Job: connect a replaceable propeller to a thin steel shaft. z = 0 is the top face of the upper shaft bush, on the axis.

The shaft's 1.8 mm knurled end begins at a shoulder at z = 0.3 and stops at z = 5.5. The propeller is polypropylene. Its stem is 5.6 mm across, its foot is at z = 2.5, and it slips over this piece; its socket will be cut to suit yours. A 1.4 x 5 mm tapping screw comes down the axis, its head seated at z = 11.9 on a 1.2 mm floor in the stem.

When the rotor is still, its weight rests on the bush through this piece. The drive gives up to 4 mN m, and the screw must not be what carries it. The user may change propellers several times. 400,000 a year.

The stem's 5.6 mm sets the outside. I make the hub 3.8 mm round, which leaves the polypropylene almost 0.9 mm of wall. It runs from z = 0.3 to 10.7, right up under the stem's floor.

Torque goes through two flats, 3.1 mm apart, over the upper 4.8 mm. Each flat is 2.2 mm wide, so 4 mN m presses with about 4 / 2.2 = 1.8 N at their edges, and the screw only holds the propeller down.

From below, a 1.75 mm bore presses onto the knurl, with a tapered mouth to start it. From above, a 1.1 mm pilot 4.4 mm deep takes the screw. 0.8 mm of solid material separates the two holes.

Moulded acetal holds a press fit, takes a tapping screw again and slides on the bush. The lowest 2.2 mm stays outside the stem, so the parting line and gate lie there, off the fit.

The model, in CadQuery:

```python
"""Propeller hub. Pressed on the shaft's upper knurl; it takes the propeller's screw and rests on the upper bush.
The bush's top face, z = 0 in the brief, is at z = 11.5 here."""

import math
import cadquery as cq

FINE_PILOT = 1.1
KNURL_D = 1.8
KNURL_PRESS = 0.05
SHAFT_Z = (-5.7, 17)
HUB_D, HUB_AF, HUB_Z, HUB_FLAT_Z, HUB_TOP = 3.8, 3.1, 11.8, 17.4, 22.2  # the hub's bore bottoms on the shaft's upper end; the rotor has 0.4 of end play
HUB_PILOT_DEPTH = 4.4


def hub_body(play=0):
    """The propeller's hub from outside, with the two flats that drive it."""
    flats = (
        cq.Workplane("XY", origin=(0, 0, HUB_FLAT_Z + 2 * play))
        .rarray(1, HUB_AF + play + 2, 1, 2)
        .rect(2 * HUB_D, 2)
        .extrude(HUB_TOP - HUB_Z)
    )
    return (
        cq.Workplane("XY", origin=(0, 0, HUB_Z))
        .circle((HUB_D + play) / 2)
        .extrude(HUB_TOP - HUB_Z)
        .cut(flats)
    )


bore = KNURL_D - KNURL_PRESS
shaft_bore = (
    cq.Workplane("XZ")
    .polyline([
        (0, HUB_Z),
        (bore / 2 + 0.3 * math.tan(math.radians(30)), HUB_Z),
        (bore / 2, HUB_Z + 0.3),
        (bore / 2, SHAFT_Z[1]),
        (0, SHAFT_Z[1]),
    ])
    .close()
    .revolve(360, (0, 0, 0), (0, 1, 0))
)

hub = (
    hub_body()
    .faces(">Z").edges().chamfer(0.3)
    .faces(">Z").workplane(origin=(0, 0, HUB_TOP)).hole(FINE_PILOT, HUB_PILOT_DEPTH)
    .cut(shaft_bore)
)

result = hub
```
